- Drives the right-hand wheel train of a small toy from its cross shaft. Positions are in mm out from the toy's centre plane, along the shaft.
- Shaft: 1.0 diameter, knurled, ending at 18.4; a 1.6 shoulder at 13.7.
- Driven gear: nylon, 36 teeth, module 0.3, 20°, teeth thinned by 0.06. Its axis is 6.84 from the shaft; its teeth lie from 13.9 to 15.1. It must turn at a quarter of the shaft's speed.
- A lever swings about the shaft. A spring presses its face, at 13.7, against the pinion with 0.22 N, and this drag must carry it over when the shaft reverses.
- A bearing boss, 2.8 across, faces the pinion at 16.1.
- 2,045 rpm; 4.9 mN m with the motor stalled.
- Silicone grease, indoors, 200,000 a year.

A quarter of the speed against 36 teeth means 9 teeth. Their standard centre distance is 0.3 × 45 / 2 = 6.75 mm. The remaining 0.09 mm is a profile shift of 0.3 module, which thickens the roots that so few teeth would leave thin. The pinion keeps its full tooth thickness, since the gear already gives the backlash.

At stall the teeth carry 4.9 / 1.35 = 3.6 N. I mould the piece in PA6, which is tough in such small teeth. It runs nylon on nylon, and so relies on the grease.

The length is 1.8 mm, from the shoulder to 15.5. That covers the gear's teeth on both sides and stays 0.6 mm clear of the boss. The bore is 0.988 mm with a lead-in at the inner end, for a press on to the knurl; 0.57 mm of wall remains under the teeth, and 0.4 mm at the lead-in. The inner face is left plain for the lever to rub on, so the gate is on the outer end, which touches nothing.

The model, in FreeCAD:

```python
"""Pinion. Its inner end is at z = 0, which lies 13.7 from the toy's centre plane, and Z runs outward along the shaft."""

import math
import FreeCAD as App
import Part
from FreeCAD import Vector

PLAY = 0.1
LEAD, LEAD_ANGLE = 0.3, 30  # lead-in of bores and point of pins
MODULE, BACKLASH, PINION_SHIFT, LONG_ADDENDUM = 0.3, 0.06, 0.3, 1.08
PINION_TEETH = 9
FINAL_TEETH = 11
AXLE_TEETH = 22
AUXILIARY_TEETH = 22
GRIP = 0.012
SHAFT_D = 1
MAIN_IN = 12.5
PINION_OUT = 15.5
GEAR_WIDTH = 1.2


def slope(angle):
    return math.tan(math.radians(angle))


def polar(radius, angle):
    return Vector(radius * math.cos(math.radians(angle)), radius * math.sin(math.radians(angle)), 0)


def shift(teeth):
    return PINION_SHIFT if teeth in (PINION_TEETH, FINAL_TEETH) else 0


def addendum(teeth):
    """In modules: 1 for this pinion and the gear it drives. The longer teeth belong to other gears of the toy."""
    return LONG_ADDENDUM if teeth in (FINAL_TEETH, AXLE_TEETH, AUXILIARY_TEETH) else 1


def tip_r(teeth):
    return MODULE * (teeth / 2 + addendum(teeth) + shift(teeth))


def involute(angle):
    return math.tan(angle) - angle


def toothed(teeth):
    """A face with involute teeth of 20 degrees, the first on +X."""
    pitch, pressure = MODULE * teeth / 2, math.radians(20)
    base, root, tip = pitch * math.cos(pressure), tip_r(teeth) - (2 * addendum(teeth) + 0.25) * MODULE, tip_r(teeth)
    at_pitch = (MODULE * (math.pi / 2 + 2 * shift(teeth) * math.tan(pressure)) - (0 if shift(teeth) else BACKLASH)) / (2 * pitch)

    # Under the base circle the flanks run parallel, which keeps the root full.
    def half(r):
        return math.degrees(at_pitch + involute(pressure) - involute(math.acos(min(base / r, 1)))) * max(base / r, 1)

    def point(r, way, n):
        return polar(r, 360 * n / teeth + way * half(r))

    foot, edges = max(base, root), []
    middle = (foot + tip) / 2
    for k in range(teeth):
        if foot > root:
            edges.append(Part.makeLine(point(root, -1, k), point(foot, -1, k)))
        edges.append(Part.Arc(point(foot, -1, k), point(middle, -1, k), point(tip, -1, k)).toShape())
        edges.append(Part.makeLine(point(tip, -1, k), point(tip, 1, k)))
        edges.append(Part.Arc(point(tip, 1, k), point(middle, 1, k), point(foot, 1, k)).toShape())
        if foot > root:
            edges.append(Part.makeLine(point(foot, 1, k), point(root, 1, k)))
        edges.append(Part.makeLine(point(root, 1, k), point(root, -1, (k + 1) % teeth)))
    return Part.Face(Part.Wire(edges))


def hub_bore(d, mouth, end):
    """A bore from its mouth, which has a lead-in, to end."""
    lead_in = Part.makeCone(d / 2 + (LEAD + PLAY) * slope(LEAD_ANGLE), d / 2, LEAD + PLAY, Vector(0, 0, mouth - PLAY))
    bore = Part.makeCylinder(d / 2, end - mouth - LEAD, Vector(0, 0, mouth + LEAD))
    return lead_in.fuse(bore)


width = PINION_OUT - MAIN_IN - GEAR_WIDTH

gear = toothed(PINION_TEETH).extrude(Vector(0, 0, width))
gear = gear.cut(hub_bore(SHAFT_D - GRIP, 0, width + 1))

result = gear
Part.show(result)
```
